- Carries one rear swivel caster of a 23 kg indoor robot and ties it into the frame.
- Datum: axis of the main post; distances run along the arm.
- At 0: clamped between a foot below and a post above, whose faces are 20 mm apart. Each enters with a 6.9 mm spigot, 3 mm long; one M5 screw runs through all three.
- At 50.5 mm: the caster's M8 stem, 12 mm of thread, from below.
- At 73 mm: a second post above, with the same spigot, held by an M5 screw from below.
- The rear cover's ribs back onto the arm's outer flank, 10 mm off the line of the holes, and onto its end at 83 mm. They pass kicks into it.
- Worst load: 226 N upward at the caster, whose wheel stands 10 mm off its stem, to any side.
- Each robot has a left and a right one: 2,000 a year.

The posts fix the height at 20 mm and the cover's ribs fix half the width at 10 mm, so 20 mm square aluminium bar fits as it comes. It is sawn to 93 mm, then drilled and tapped in a jig.

Strength isn't critical. Between the posts, 226 N bends the arm by 226 × 50.5 × 22.5 / 73 = 3,500 N mm. At the stem's hole the section is 12 × 20² / 6 = 800 mm³, so the stress is 4.4 MPa; the wheel's 10 mm offset adds up to 2 MPa. The depth lets all 12 mm of the M8 thread engage, one and a half diameters, which suits aluminium.

Plain 7 mm holes at both posts locate the spigots and clear the M5 screws. All three holes lie on the bar's centreline and go right through, so one part serves left and right.

The model, in CadQuery:

```python
"""Caster arm. Carries a rear caster between a tied post, at the origin, and a stay, toward -y."""

import cadquery as cq

ARM_CASTER = 50.5
ARM_STAY = 73
ARM_END = 10
SPIGOT_D = 7
CASTER_THREAD = 8
BRIDGE_T = 20

arm = (
    cq.Workplane("XY")
    .center(0, -ARM_STAY / 2)
    .rect(BRIDGE_T, ARM_STAY + 2 * ARM_END)
    .extrude(BRIDGE_T)
)
for d, reach in ((SPIGOT_D, 0), (CASTER_THREAD, ARM_CASTER), (SPIGOT_D, ARM_STAY)):
    arm = arm.cut(cq.Workplane("XY").center(0, -reach).circle(d / 2).extrude(BRIDGE_T))

result = arm
```
